A corrugated cable hose of 56 mm diameter runs up the outside of a wash-down robot and is held to it in four places. Every place is a flat seat with two M6 threads 90 mm apart, and the hose passes midway between them. At three of them the hose lies on the seat and must not creep as the arm swings. At the fourth it dips into a slot in the arm, and only has to be kept from jumping out. One piece should serve all four, so 1,200 are needed a year. It is hosed down daily, and fitters take it off with a hex key.

One hat-shaped strap does both jobs. The inside is 56 mm wide, the hose's own diameter, but only 53 mm high, so on a flat seat it squeezes the hose by 3 mm and grips it. Over the slot the hose can sink away, and the same strap is just a guide.

It is a strip 44 mm wide, laser-cut from 3 mm S235 together with its two 6.6 mm holes, and has four bends of 3 mm inside radius. The 44 mm width spreads the grip over several corrugations.

The feet run out to 57 mm from the middle. With the screws at 45 mm, a 10 mm head clears the bend at the leg by 6 mm. Tumbling takes the edges off before painting, so they don't cut the hose.

CAD program (CadQuery, mm):

```python
"""Hose clamp."""

import cadquery as cq

CLEARANCE = {4: 4.5, 5: 5.5, 6: 6.6, 8: 9, 10: 11, 12: 13.5, 16: 17.5}

HOSE_D = 56
CLAMP_SPAN = 45
CLAMP_WIDTH = 44
CLAMP = 3
CLAMP_INNER, CLAMP_HEIGHT, CLAMP_FOOT = HOSE_D / 2, HOSE_D - 3, 57  # it squeezes the hose; the one over the arm's slot only guides it

a, t, h = CLAMP_INNER, CLAMP, CLAMP_HEIGHT
clamp = (
    cq.Workplane("XZ")
    .moveTo(0, h + t)
    .lineTo(a - t, h + t)
    .tangentArcPoint((a + t, h - t), relative=False)
    .lineTo(a + t, 2 * t)
    .tangentArcPoint((a + 2 * t, t), relative=False)
    .lineTo(CLAMP_FOOT, t)
    .lineTo(CLAMP_FOOT, 0)
    .lineTo(a + 2 * t, 0)
    .tangentArcPoint((a, 2 * t), relative=False)
    .lineTo(a, h - t)
    .tangentArcPoint((a - t, h), relative=False)
    .lineTo(0, h)
    .mirrorY()
    .extrude(CLAMP_WIDTH / 2, both=True)
)
holes = (
    cq.Workplane("XY")
    .pushPoints([(-CLAMP_SPAN, 0), (CLAMP_SPAN, 0)])
    .circle(CLEARANCE[6] / 2)
    .extrude(CLAMP)
)

result = clamp.cut(holes)
```
